In a self-steering floor robot one wheel must slip on its axle at about 8 mN m, so that the drive can turn away from obstacles. Design that wheel, without its tyre. Datum: its mid-plane on the axle; inboard is positive.

- Axle: 4.0 mm plated steel, with an 8.5 mm head whose inner face is at -2.75.
- A spring turning with the axle presses the wheel outward on that head with 5.3 N. The spring is 5.4 mm outside, of 0.5 mm wire, and ends at +6.
- Bearing: a fixed wall from +3.4 to +5 with a 6.45 mm bore. The wheel itself turns in it and carries 1.8 N.
- Tyre: 28 mm outside, 5.5 mm wide, 22.4 mm free bore, to be stretched 0.6 mm. Its inner groove is 0.5 mm deep and 2.2 mm wide at the mouth.
- The clutch runs dry, for life.
- Yearly need: 100,000.

This wheel is clutch, bearing and rim in one, so the material has to rub well on dry steel. I mould it in nylon (PA6).

It rubs in two places. On the outer face a 6.5 mm recess leaves a ring out to 8.5 mm, with a mean radius of 3.75 mm, against the axle's head. On the inner end the spring rubs at 2.45 mm. With a friction of 0.25 that gives 5.3 x 0.25 x (3.75 + 2.45) = 8.2 mN m. Friction varies, so the value has to be tested.

A sleeve of 6.2 mm runs inboard through the wall's bore to +6, where it meets the spring. Its own bore is 4.2 mm, loose on the axle.

The rim is 23 mm across with a 0.5 mm ridge for the tyre's groove, and the mould parts there. The gate is on the rim, clear of both rubbing faces.

CAD program (FreeCAD, mm):

```python
"""Free wheel. Loose on the axle. Its sleeve runs in the fixed wall and takes the clutch spring; the ring on its outer face rubs on the axle's head."""

import FreeCAD as App
import Part
from FreeCAD import Vector

WHEEL_W = 5.5
WHEEL_X = 14
WHEEL_BOSS = 0.35
RIM_D = 23
AXLE_D = 4
CLUTCH_D, CLUTCH_BORE, SLEEVE_D, SLEEVE_X = 8.5, 6.5, 6.2, 8


def turned(points):
    """Revolves an (r, z) profile about the z axis."""
    outline = [Vector(r, 0, z) for r, z in [*points, points[0]]]
    return Part.Face(Part.makePolygon(outline)).revolve(Vector(0, 0, 0), Vector(0, 0, 1), 360)


RIDGE = [(RIM_D / 2, -1.1), (RIM_D / 2 + 0.5, -0.5), (RIM_D / 2 + 0.5, 0.5), (RIM_D / 2, 1.1)]  # keeps the tyre on


def wheel(hub_d):
    """On its inner side, +z, a boss meets the fixed wall before the tyre can."""
    half, r = WHEEL_W / 2, RIM_D / 2
    web = 0.8
    side = [(hub_d / 2, half), (hub_d / 2 + 0.05, web), (r - 1.55, web), (r - 1.5, half), (r, half)]
    boss = [(0, half + WHEEL_BOSS), (hub_d / 2, half + WHEEL_BOSS)]
    body = turned([*boss, *side, *RIDGE[::-1], *[(x, -z) for x, z in side[::-1]], (0, -half)])
    # the corners at the foot of the hub and the rim, on both sides of the web
    corners = [e for e in body.Edges
               if isinstance(e.Curve, Part.Circle) and abs(abs(e.Curve.Center.z) - web) < 1e-5]
    return body.makeFillet(0.4, corners)


half, end = WHEEL_W / 2, WHEEL_X - SLEEVE_X

# sleeve with a chamfered end
sleeve = turned([(0, half), (SLEEVE_D / 2, half), (SLEEVE_D / 2, end - 0.2), (SLEEVE_D / 2 - 0.2, end), (0, end)])

# clutch recess, then the axle's bore with a lead-in
bore_r, lead = (AXLE_D + 0.2) / 2, 0.3
floor = 0.5 - half
bore = turned([
    (0, -half),
    (CLUTCH_BORE / 2, -half),
    (CLUTCH_BORE / 2, floor),
    (bore_r + lead, floor),
    (bore_r, floor + lead),
    (bore_r, end),
    (0, end),
])

result = wheel(CLUTCH_D).fuse(sleeve).cut(bore).removeSplitter()
Part.show(result)
```
